- Closes the inner end of a 68 mm wide power module above its circuit board, and lets in the cooling air: 5 l/s.
- Openings no wider than 5 mm.
- Datum: x from centre, y from the module's front face, z from its underside. The case ends at y 185.
- Board: top at z 6.6, running out beneath.
- Left wall: inner face x -33.2, countersunk M3 clearance holes at y 179.8, z 16 and 31.
- Right wall: inner face x 33.2, countersunk 3.6 rivet holes at the same y and z. This wall and the roof (inner face z 38.8) form a lid that goes on last, with the grille already in it.
- Upper left corner is stepped: stay right of x -29.5 above z 35.
- 200,000 a year.

The grille is mostly hole, so the question is how much metal can go. In 0.8 galvanised steel the webs can be as narrow as the sheet is thick. Square vents of 4.5 at a pitch of 5.3 leave webs of 0.8 and stay under the 5 mm limit. There are 54, one being left out beside the stepped corner. They give 54 x 20 = 1,080 mm², so 5 l/s enters at about 4.6 m/s.

A progressive die makes it, punching neighbouring vents at different stations so that the thin webs survive.

Two side flanges, 9 deep, fold forward against the walls. The right one has plain rivet holes, since it joins the lid for good. The left one has drawn M3 collars, because its screws go in from outside after the lid is closed. The lower edge is at z 7.8, 1.2 above the board.

The part in CadQuery (millimetres):

```python
"""Rear grille."""

import cadquery as cq

WIDTH, HEIGHT, LENGTH = 68, 40.4, 185
T, BEND_R = 0.8, 0.8  # all sheet metal
BEND = T + BEND_R
ROOF = 39.6
SIDE = WIDTH / 2
INNER = SIDE - T
FLAT = INNER - BEND  # where the flanges begin to bend
KEY_X = -30.5
KEY_Z = 36
M3 = 3
COLLAR_H = 1
RIVET_HOLE = 3.6
GRILLE_FIXINGS = [(179.8, 31), (179.8, 16)]
GRILLE_BOTTOM, GRILLE_FLANGE, VENT, VENT_PITCH, VENTS = 7.8, 9, 4.5, 5.3, (11, 5)


def bent_block(half_width, depth, r):
    """A block as high as the flanges, from their front edges back, with its rear corners rounded."""
    return (
        cq.Workplane("XY", origin=(0, LENGTH - GRILLE_FLANGE, GRILLE_BOTTOM + 4))
        .box(2 * half_width, depth, ledge - GRILLE_BOTTOM - 4, centered=(True, False, False))
        .edges("|Z and >Y")
        .fillet(r)
    )


top, ledge = ROOF - T, KEY_Z - BEND
middle = (GRILLE_BOTTOM + top) / 2

flanges = bent_block(INNER, GRILLE_FLANGE, BEND).cut(bent_block(INNER - T, GRILLE_FLANGE - T, BEND_R))

key_corner = (
    cq.Workplane("XZ", origin=(KEY_X + BEND - WIDTH, LENGTH, ledge))
    .rect(WIDTH, HEIGHT, centered=False)
    .extrude(T)
)
panel = (
    cq.Workplane("XZ", origin=(0, LENGTH, middle))
    .rect(2 * FLAT, top - GRILLE_BOTTOM)
    .extrude(T)
    .edges("|Y")
    .fillet(1)
    .cut(key_corner)
)

vents = [
    ((i - (VENTS[0] - 1) / 2) * VENT_PITCH, (j - (VENTS[1] - 1) / 2) * VENT_PITCH)
    for i in range(VENTS[0])
    for j in range(VENTS[1])
]
del vents[VENTS[1] - 1]  # none beside the key corner
vent = cq.Sketch().rect(VENT, VENT).vertices().fillet(0.5)
vent_holes = (
    cq.Workplane("XZ", origin=(0, LENGTH, middle))
    .pushPoints(vents)
    .placeSketch(vent)
    .extrude(T)
)

collars = (
    cq.Workplane("YZ", origin=(T - INNER, 0, 0))
    .pushPoints(GRILLE_FIXINGS)
    .circle((M3 + T) / 2)
    .extrude(COLLAR_H)
)
screw_holes = (
    cq.Workplane("YZ", origin=(-INNER, 0, 0))
    .pushPoints(GRILLE_FIXINGS)
    .circle(M3 / 2)
    .extrude(T + COLLAR_H)
)
rivet_holes = (
    cq.Workplane("YZ", origin=(INNER - T, 0, 0))
    .pushPoints(GRILLE_FIXINGS)
    .circle(RIVET_HOLE / 2)
    .extrude(T)
)

grille = (
    flanges.union(panel)
    .cut(vent_holes)
    .union(collars)
    .cut(screw_holes)
    .cut(rivet_holes)
)

result = grille
```
